Armour for the right half of a combat robot's front. It faces rams and other robots' weapons. One a year.

The front face slopes back at 66° to the ground. Datum: where that face meets the ground, on the centre line. y runs to the right, s up the slope, in mm.

- It must cover an upright's front edge (y 33–37, up to s 122), a side wall (92–95), a wheel bay, and a rail (129.5–142.2). They meet its back face, 3 behind the front.
- A belt guard spins at y 15–17.5, around s 90–115.
- Fixings: an M4 at (45, 44), and 3.5 wood screws into the rail at (135.85, 29) and (135.85, 58).
- Fork brackets: M4 at (76.2, 17) and (107.8, 17).
- A 22 toy eye sits at (37.5, 98).
- Ram: 3,000 N.
- Nothing may hang lower than 1 above the ground, where the upright's foot lands first.

A 3 mm plate of 450 HB steel resists cutting and bending. Across the 55 mm gap between upright and side wall, 3,000 N at the middle gives 41 N m. On a 70 mm strip that is 390 MPa, about a third of yield.

Laser-cut flat, it spans y 20 to 151.5. The outer part's top edge climbs inward from s 69 to 82.5, and a narrow ear rises to about s 128 to cover the upright and carry the eye. Its top slopes, and its low end decides the height: with the shoulder at s 111 it would end at s 115 to 117 over the upright, and leave up to 6 mm of that front edge bare. The shoulder is therefore at s 118, and the top passes over the upright at s 122.4 to 124.3. From s 94 up, beside the belt guard, the ear is notched back to y 26, which widens the gap there from 2.5 to 8.5 mm.

The lower edge starts at s 2, so the lip is 1.8 mm above the ground. Cut square, its back corner would hang at 0.6 mm, below the foot. It is therefore bevelled from behind, and the front lip stays lowest.

The rail screws are countersunk. One 5 mm and two 3 mm holes are left free.

The model, in build123d:

```python
"""Right wedge, drawn flat: x runs to the left, so it is minus the brief's y; y is s; the front face is z = 0."""

import math
from build123d import *

SIDES = (-1, 1)
M4_CLEAR = 4.5
GRID_HOLE = 5
WEDGE_BEVEL = 60
WEDGE_T = 3
WEDGE_INNER, WEDGE_OUTER, WEDGE_FOOT, WEDGE_CORNER = 20, 151.5, 2, 69
EAR_ROOT, EAR_SHOULDER, EAR_SLOPE = (59.5, 82.5), (46.5, 118), 25  # the sloping top covers the upright's front edge out to y 37
EAR_NOTCH = (26, 94)  # right wedge only, beside the belt guard
WEDGE_RAIL_S = (29, 58)
WEDGE_SCREW_S = 44
WEDGE_SPARE_HOLE = (105.5, 48)
WEDGE_SMALL_S, WEDGE_SMALL_HOLE = (6, 26), 3
WOOD_SCREW = 3.5
WOOD_CLEAR = 3.7
WEDGE_BLOCK = (31, 16, 23)  # the block behind the plate that takes the M4 screw: along s, along y, and its depth
FORK_Y = 92
FORK_S = 17
FORK_T = 4
FORK_PLAY = 0.3
BRACKET_HOLE_AT = 13.5
RAIL_Y = 129.5
RAIL_T = 12.7
UPRIGHT_Y, UPRIGHT_T = 33, 4
UPRIGHT_OUT = UPRIGHT_Y + UPRIGHT_T


def polar(radius, angle, centre=(0, 0)):
    return centre[0] + radius * math.cos(math.radians(angle)), centre[1] + radius * math.sin(math.radians(angle))


RAIL_MID = RAIL_Y + RAIL_T / 2
WEDGE_SCREW_Y = UPRIGHT_OUT + WEDGE_BLOCK[1] / 2
BRACKET_HEEL = FORK_T / 2 + FORK_PLAY
side = -1

def ear_top(y):
    return y, EAR_SHOULDER[1] + (EAR_SHOULDER[0] - y) * math.tan(math.radians(EAR_SLOPE))

ear = [ear_top(EAR_NOTCH[0]), EAR_NOTCH, (WEDGE_INNER, EAR_NOTCH[1])] if side < 0 else [ear_top(WEDGE_INNER)]
corners = [(WEDGE_INNER, WEDGE_FOOT), (WEDGE_OUTER, WEDGE_FOOT), (WEDGE_OUTER, WEDGE_CORNER), EAR_ROOT, EAR_SHOULDER, *ear]
feet = [(FORK_Y + way * (BRACKET_HEEL + BRACKET_HOLE_AT), FORK_S) for way in SIDES]
holes = {M4_CLEAR: [(WEDGE_SCREW_Y, WEDGE_SCREW_S), *feet], GRID_HOLE: [WEDGE_SPARE_HOLE], WEDGE_SMALL_HOLE: [(FORK_Y, s) for s in WEDGE_SMALL_S]}
with BuildPart() as wedge:
    with BuildSketch() as outline:
        Polygon(*[(side * y, s) for y, s in corners][::side], align=None)
        fillet(outline.vertices().group_by(Axis.Y)[0], 1.5)
        for d, places in holes.items():
            with Locations(*[(side * y, s) for y, s in places]):
                Circle(d / 2, mode=Mode.SUBTRACT)
    extrude(amount=-WEDGE_T)
    split(bisect_by=Plane((0, WEDGE_FOOT, 0), z_dir=(0, *polar(1, 90 - WEDGE_BEVEL))))  # ground from behind, so that the lip is its lowest edge
    with Locations(*[(side * RAIL_MID, s) for s in WEDGE_RAIL_S]):
        CounterSinkHole(WOOD_CLEAR / 2, WOOD_SCREW, counter_sink_angle=90)

result = wedge.part
```
